- A control drawer slides in a grinder's sheet-steel cabinet. This part carries one side of it and keeps it from tipping when it is out.
- The drawer is 296 mm wide, 129.5 high and 340 deep, and comes out 250 mm. With its switchgear it weighs an estimated 7 kg.
- Depths are from the cabinet's front face. The front sheet's inner face is at 1.5 mm, the back sheet's at 658.5. The drawer's opening in the front sheet is 2 mm wider than the drawer on each side.
- On the right, a bolt that holds the machine's bed is tightened from below, with this part in place and the drawer out. It lies 111 mm deep and 13 mm inside the drawer's flank. The socket is 24 mm across.
- Room: up to 160 mm above the drawer's underside, and 40 mm out from its flank.
- Two to a machine, 120 a year.

With the drawer 250 mm out, only 90 mm of it is still inside, and its middle hangs 80 mm in front of the cabinet. Its rear then lifts with 7 x 9.81 x 80 / 90 = 61 N, so it must be held from above as well as below. A channel does both: its legs stand 130.5 mm apart inside, 1 mm more than the drawer's height.

The front edge takes 69 + 61 = 130 N, or 65 N a side. If that hung on the last 30 mm of a leg's edge, the 2 mm sheet would see 65 x 18 x 6 / (30 x 2²) = 59 MPa, which DC01 bears.

The channel is 657 mm long and reaches from front sheet to back sheet, so it can be welded at both ends.

A 30 mm gap through both legs lets the socket up to the bolt. It begins 96 mm deep, just behind the drawer's rear when that is fully out. As both legs have it, one part fits either side.

The model, in OpenSCAD:

```openscad
// Runner. x runs forward from the middle of the cabinet's depth, so the front face is at x = 330 and a depth is 330 - x.
// The web lies on z = 0, and the legs point along +z, towards the drawer; y is upright in the cabinet.

$fn = 96;

CAB_W = 660;
FLOOR_T = 2;
WALL_T = 1.5;
FRONT_X = CAB_W / 2;
DRAWER_H = 128;
RUNNER_GAP = 30;  // lets a socket up to the bed's bolt
TABLE_X = 219;
LEG = 20;
eps = 0.01;

// A box between the given limits.
module block(xs, ys, zs) {
    translate([xs[0], ys[0], zs[0]])
        cube([xs[1] - xs[0], ys[1] - ys[0], zs[1] - zs[0]]);
}

function both(half, middle = 0) = [middle - half, middle + half];

// A rectangle standing on y = 0 with its two lower corners rounded.
module trough(width, height, r) {
    hull() {
        for (side = [-1, 1])
            translate([side * (width / 2 - r), r])
                circle(r);
        translate([-width / 2, r])
            square([width, height - r]);
    }
}

// Sheet bent to a U at an inside radius of one thickness.
module u_section(width, leg, t) {
    difference() {
        trough(width, leg, 2 * t);
        translate([0, t])
            trough(width - 2 * t, leg - t + eps, t);
    }
}

module runner() {
    difference() {
        rotate([90, 0, 90])
            linear_extrude(2 * (FRONT_X - WALL_T), center = true)
                u_section(DRAWER_H + 6.5, LEG, FLOOR_T);
        block(both(RUNNER_GAP / 2, TABLE_X), both(DRAWER_H), [2 * FLOOR_T + 0.5, LEG + eps]);
    }
}

runner();
```
